A carrier holds a paper cup by its rim between two fingers; you design one of them. The origin is the cup's axis at the underside of its rim, with y toward the carrier's arm.

The cup is 84.6 mm across just under the rim and 90 mm over it. The arm is 44 mm wide and ends at y = 48. One finger is fixed to the arm's side. The other is fixed to a sprung hinge leaf whose face lies at x = 23.5, from y = 58 to 79. The customer lifts the cup about 5 mm, to free the lid's skirt from the fingers, and pulls it out toward -y, and the hinged finger swings aside.

A lid is pressed on in the holder with up to 120 N, shared by both fingers. Its skirt is 92 mm across and hangs 2 mm below the rim's underside. The full cup weighs 0.5 kg. The finger gets splashed with milk and syrup. Quantity: 400 a year, ideally one design for both sides.

The finger must fit under a narrow rim, carry 60 N and be easy to clean. I laser-cut it from 1.5 mm stainless 304, roll it to the cup and fold a flat tab.

The band is 30 mm high with an inside radius of 42.5 mm, 0.2 mm clear of the cup. Its top edge reaches a radius of 44 mm, inside the 45 mm rim. It runs round to 118° from the arm, past the cup's widest point. The two tips leave about 72 mm, so the cup can't slip out by itself. They point at the customer's hand, which square corners in laser-cut sheet could cut. So both corners of the tip are rounded to 2.5 mm, which stays within its straight last 3 mm and leaves the curved band whole under the rim, and all cut edges are deburred.

The tab lies against the arm's side from x = 22 to 23.5, where it also meets the hinge leaf. At the root the lid's skirt would strike the band, so a notch 5 mm deep clears it. Both edges are notched, and the part turned over makes the other finger. The press bears on the cup's axis, so at the notch's rear end the 60 N acts about 52 mm ahead and 18 mm to the side. On the remaining 20 x 1.5 mm that gives 31 MPa in bending and some 75 MPa in twist, well under yield.

CAD program (CadQuery, mm):

```python
"""Finger. One half of the band that carries the cup by its rim, about the cup's axis.
Here z = 0 is at the band's half height, 15 mm below the underside of the rim."""

import math
import cadquery as cq


def polar(radius, degrees):
    return (radius * math.cos(math.radians(degrees)), radius * math.sin(math.radians(degrees)))


PANEL = 1.5
ARM_HALF = 22
FINGER_R, FINGER_H, FINGER_FROM, FINGER_TO, FINGER_TAB = 42.5, 30, 40, 118, 78
NOTCH, NOTCH_L = 5, 18  # in the fingers' roots, for the lid's skirt
TIP_R = 2.5  # within the tip's straight last 3 mm; all cut edges are deburred too


def on_band(angle, on, out=0):
    """The point a distance along the band's tangent at an angle, and a distance out from its inside face."""
    return tuple(a + b for a, b in zip(polar(FINGER_R + out, 90 - angle), polar(on, -angle)))


root = (ARM_HALF - FINGER_R * math.sin(math.radians(FINGER_FROM))) / math.cos(math.radians(FINGER_FROM))
setback = 2 * PANEL * math.tan(math.radians(90 - FINGER_FROM) / 2)  # the root bend's inside radius is one thickness
bend_y = on_band(FINGER_FROM, root)[1] + setback

finger = (
    cq.Workplane("XY")
    .moveTo(ARM_HALF, FINGER_TAB)
    .lineTo(ARM_HALF, bend_y)
    .tangentArcPoint(on_band(FINGER_FROM, root + setback), relative=False)
    .lineTo(*on_band(FINGER_FROM, 0))
    .tangentArcPoint(on_band(FINGER_TO, 0), relative=False)
    .lineTo(*on_band(FINGER_TO, 3))
    .lineTo(*on_band(FINGER_TO, 3, PANEL))
    .lineTo(*on_band(FINGER_TO, 0, PANEL))
    .tangentArcPoint(on_band(FINGER_FROM, 0, PANEL), relative=False)
    .lineTo(*on_band(FINGER_FROM, root + setback, PANEL))
    .tangentArcPoint((ARM_HALF + PANEL, bend_y), relative=False)
    .lineTo(ARM_HALF + PANEL, FINGER_TAB)
    .close()
    .extrude(FINGER_H / 2, both=True)
)

start = on_band(FINGER_FROM, -1.5)
inner, outer = (on_band(FINGER_FROM, -1.5, by) for by in (-5, 5))
for edge in (-FINGER_H / 2, FINGER_H / 2):  # both edges, since the left finger is the right one turned over
    notch = (
        cq.Workplane("XY", origin=(0, 0, edge))
        .polyline([inner, outer, (outer[0], start[1] + NOTCH_L), (ARM_HALF - 5, start[1] + NOTCH_L)])
        .close()
        .extrude(NOTCH, both=True)
    )
    finger = finger.cut(notch)

finger = finger.faces("<Y").edges("#Z").fillet(TIP_R)  # the tip's two corners, which point at the customer's hand

result = finger
```
